Around the well of a 150 °C bench heater there is an open joint between the hot collar and the plastic deck. Close it against spills, and keep the two from touching.

Heights are from the deck's top face. The collar's neck is 158 x 101 mm outside with 3.3 mm corners, and its rim is at +1.5. The deck's opening is 161.6 x 104.6 mm with 5.1 mm corners, centred on the neck, and the deck is 3.2 mm thick. A gutter lies well below, at -11.5. Folded handles pass over the rim at +2.

Parts are fitted from above, after collar and deck have been joined, and must stay in place when the deck is wiped with ethanol. The neck may approach 150 °C. The order is 2,400 a year, one to a heater.

An endless ring has no joint to leak, and silicone takes the neck's heat. Compression moulding suits a soft ring at this quantity.

The cap is 1.5 mm high, flush with the collar's rim and below the handles. It spans the 1.8 mm gap and laps 1.2 mm on to the deck, with a rounded outer edge that a cloth slides over.

Below it a 0.9 mm leg lies against the neck and fills half the gap. The other half is left for two fins to fold in. Each fin is 0.6 mm thick and reaches 0.5 mm further than the gap. The upper one, 1.5 mm down, presses on the deck's edge and seals. The lower one starts at 3.3 mm, just under the deck, where it springs out and holds the ring down. Fins this thin also strip inwards from the mould without a split cavity, once its plain core is out.

The model, in build123d:

```python
"""Deck gasket. Endless ring, pressed in from above: its cap covers the joint round the collar, one fin seals on the deck's edge, one catches under it."""

from build123d import *

WALL = 3.2
WELL = (153, 96)
WELL_R = 0.8
NECK, NECK_R = (WELL[0] + 5, WELL[1] + 5), WELL_R + 2.5
KERB = 1.5  # collar and deck gasket stand over the deck, under the handles
NECK_GAP, SEAL_LAP, SEAL_LEG, SEAL_SQUEEZE, FIN_T, FIN_DEPTHS = 1.8, 1.2, 0.9, 0.5, 0.6, (1.5, WALL + 0.1)


def round_neck(out):
    """The outline that lies so far outside the collar's neck."""
    with BuildSketch() as outline:
        RectangleRounded(NECK[0] + 2 * out, NECK[1] + 2 * out, NECK_R + out)
    return outline.sketch


with BuildPart() as ring:
    extrude(round_neck(NECK_GAP + SEAL_LAP), amount=KERB)
    fillet(ring.edges().group_by(Axis.Z)[-1], KERB - 0.3)
    extrude(round_neck(SEAL_LEG), amount=-FIN_DEPTHS[-1] - 2)
    for depth in FIN_DEPTHS:
        extrude(Pos(0, 0, -depth) * round_neck(NECK_GAP + SEAL_SQUEEZE), amount=-FIN_T)
    extrude(round_neck(0), amount=2 * WALL, both=True, mode=Mode.SUBTRACT)

result = ring.part
```
